At each corner of a spraying drone's landing gear, a joint connects a level rail tube, 24 mm outside, to a leg tube, 22 mm outside, at an angle of 111°. From the point where the two axes meet, the rail ends 18 mm away and has an M4 thread in a plug at 24 mm, reached square to the rail from the leg's side; the leg ends 24 mm away and has 4.5 mm cross holes at 45 mm, square to the plane of both tubes, and at 62 mm, in that plane. A bracket on the rail begins 42 mm from the point. A hard landing pushes 380 N up the leg and bends the joint by 23 N m, bent legs must be replaceable singly, mud and chemicals are normal, and 1,200 joints are needed a year.

Two tubes at an odd angle, each to be unbolted, call for a hollow corner piece. Milling it from a block would take several set-ups and waste metal. At 1,200 a year I cast it in A356 in a permanent mould, with a sand core.

The body is 30 mm round and the core 20 mm, so the metal is an even 5 mm thick as cast, which helps it to fill and set soundly. The seats are then bored to 24.2 and 22.2 mm, and the steps left at their ends are the tubes' stops.

The leg gets the long socket, 51 mm deep, because it brings the bending and needs two M4 bolts. They cross at right angles, so the leg can rock about neither. Flats 14 mm from the axis give heads and nuts a square seat. Even at the rail screw's hole, where the wall is 2.9 mm, 23 N m makes only about 18 MPa. The rail socket is 23 mm deep and ends at 41 mm, 1 mm short of the bracket.

CAD program (CadQuery, mm):

```python
"""Elbow."""

import math
import cadquery as cq

CLEAR = {3: 3.4, 4: 4.5, 5: 5.5}
LEAD_IN = 0.5
RAIL_D = 24
RAKE = 21
LEG_D = 22
LEG_START = 24
END_PLUG_L = 12
ELBOW_D, ELBOW_R, ELBOW_MOUTH, ELBOW_STOP, ELBOW_LEG = 30, 20, 41, 18, 75
ELBOW_CORE, ELBOW_PLAY, ELBOW_BOLT, ELBOW_SCREW, ELBOW_FLAT, ELBOW_FLAT_L = 20, 0.2, 45, 62, 14, 10  # core and the bolts' flats
ELBOW_RAIL_SCREW = ELBOW_STOP + END_PLUG_L / 2
LEG_WAY = cq.Vector(-math.sin(math.radians(RAKE)), math.cos(math.radians(RAKE)), 0)  # along the leg, from the point where the axes meet; x runs along the rail
LEG_OUT = cq.Vector(-LEG_WAY.y, LEG_WAY.x, 0)

LEG_BOLTS = [(LEG_WAY * ELBOW_BOLT, cq.Vector(0, 0, 1)), (LEG_WAY * ELBOW_SCREW, LEG_OUT)]  # two bolts cross each leg at right angles


def knee(d, rail_end, leg_end):
    tangent = ELBOW_R * math.tan(math.radians((90 - RAKE) / 2))
    path = (
        cq.Workplane("XY")
        .moveTo(rail_end, 0)
        .lineTo(tangent, 0)
        .tangentArcPoint((LEG_WAY.x * tangent, LEG_WAY.y * tangent), relative=False)
        .lineTo(LEG_WAY.x * leg_end, LEG_WAY.y * leg_end)
    )
    return cq.Workplane("YZ", origin=(rail_end, 0, 0)).circle(d / 2).sweep(path)


def elbow_body():
    body = knee(ELBOW_D, ELBOW_MOUTH, ELBOW_LEG).faces("%PLANE").edges().chamfer(1.2)
    flat = (
        cq.Workplane(cq.Plane(LEG_WAY * ELBOW_BOLT + cq.Vector(0, 0, ELBOW_FLAT), LEG_WAY, cq.Vector(0, 0, 1)))
        .rect(ELBOW_FLAT_L, ELBOW_D)
        .extrude(2, taper=-45)
    )
    return body.cut(flat).cut(flat.mirror("XY"))


def tube_seat(direction, stop, mouth, d):
    r = (d + ELBOW_PLAY) / 2
    return (
        cq.Workplane(cq.Plane(cq.Vector(0, 0, 0), direction, cq.Vector(0, 0, 1)))
        .polyline([(stop, 0), (stop, r), (mouth - LEAD_IN, r), (mouth, r + LEAD_IN), (mouth, 0)])
        .close()
        .revolve(360, (0, 0, 0), (1, 0, 0))
    )


ELBOW_SOCKETS = [(cq.Vector(1, 0, 0), ELBOW_STOP, ELBOW_MOUTH, RAIL_D), (LEG_WAY, LEG_START, ELBOW_LEG, LEG_D)]

elbow = elbow_body().cut(knee(ELBOW_CORE, ELBOW_MOUTH, ELBOW_LEG))
for socket in ELBOW_SOCKETS:
    elbow = elbow.cut(tube_seat(*socket))

side_flats = (
    cq.Workplane(cq.Plane(LEG_WAY * (ELBOW_SCREW - ELBOW_FLAT_L / 2), LEG_OUT, LEG_WAY))
    .rarray(2 * ELBOW_FLAT + 2, 1, 2, 1)
    .rect(2, ELBOW_D)
    .extrude(ELBOW_LEG - ELBOW_BOLT)
)
elbow = elbow.cut(side_flats)

for p, out in LEG_BOLTS:
    elbow = elbow.cut(cq.Workplane(cq.Plane(p, normal=out)).circle(CLEAR[4] / 2).extrude(ELBOW_D, both=True))

# the rail's screw goes through one wall only
rail_screw = cq.Workplane("XZ", origin=(ELBOW_RAIL_SCREW, 0, 0)).circle(CLEAR[4] / 2).extrude(-ELBOW_D)
elbow = elbow.cut(rail_screw)

result = elbow
```
